Design a folding carrying handle for a wafer rack; two face each other on each rack, so 3,000 a year. The datum is the handle's pivot axis, at its midpoint, in mm.

It turns on two 3 mm pins, which cross channels running from 38 to 46 on either side of the middle. The channel floors lie 3.5 below the axis. Folded outward, the handle must stay less than 4 above the axis, because another rack stands there. Its grip has a clear bay from 32 to 62 out, with a finger window 72 wide in its floor.

The opposite handle's axis is 60 away, on the inward side. Raised, the two grips must meet midway and fill one hand, with finger room above a surface 4 over the axis. Each handle lifts 120 N. It gets wet in washing.

A handle that must fold flat can be flat itself. I cut it by laser from 6 thick 6061-T6 plate, with no bending, then round the leg ends, drill the eyes and anodise.

It is 91 wide with legs of 7, so each leg has 0.5 a side in its channel. The leg ends are rounded to 3 about the pivot and turn 0.5 clear of the floor. The eyes are 3.3, to run on 3 mm pins. Folded, the top stands 3 above the axis.

The reach is 56. That is long enough for the grips to meet when raised about 120 degrees, and short enough for the 62 bay. It leaves a finger opening 77 wide and about 36 high, which suits three fingers or a narrow hand; the channels allow little more width.

The grip is 8 deep. Leaning inward, it takes 137 N, and 137 x 84 / 4 over 64 mm³ gives about 45 MPa.

The model, in CadQuery:

```python
"""Handle. The legs end in round eyes on the y axis."""

import cadquery as cq

HANDLE_REACH, HANDLE_W, HANDLE_T, LEG_W, GRIP_W = 56, 91, 6, 7, 8
HANDLE_R, HANDLE_INNER_R = 8, 3
EYE_D = 3.3  # runs on the pin

# side profile with the round eye, extruded across the full width
handle = (
    cq.Workplane("XZ", origin=(0, HANDLE_W / 2, 0))
    .moveTo(0, HANDLE_T / 2)
    .lineTo(HANDLE_REACH, HANDLE_T / 2)
    .lineTo(HANDLE_REACH, -HANDLE_T / 2)
    .lineTo(0, -HANDLE_T / 2)
    .threePointArc((-HANDLE_T / 2, 0), (0, HANDLE_T / 2))
    .close()
    .moveTo(0, 0)
    .circle(EYE_D / 2)
    .extrude(HANDLE_W)
    .edges("|Z and >X")
    .fillet(HANDLE_R)
)

# opening between the legs
opening = (
    cq.Workplane("XY")
    .box(2 * (HANDLE_REACH - GRIP_W), HANDLE_W - 2 * LEG_W, 2 * HANDLE_T)
    .edges("|Z")
    .fillet(HANDLE_INNER_R)
)

result = handle.cut(opening)
```
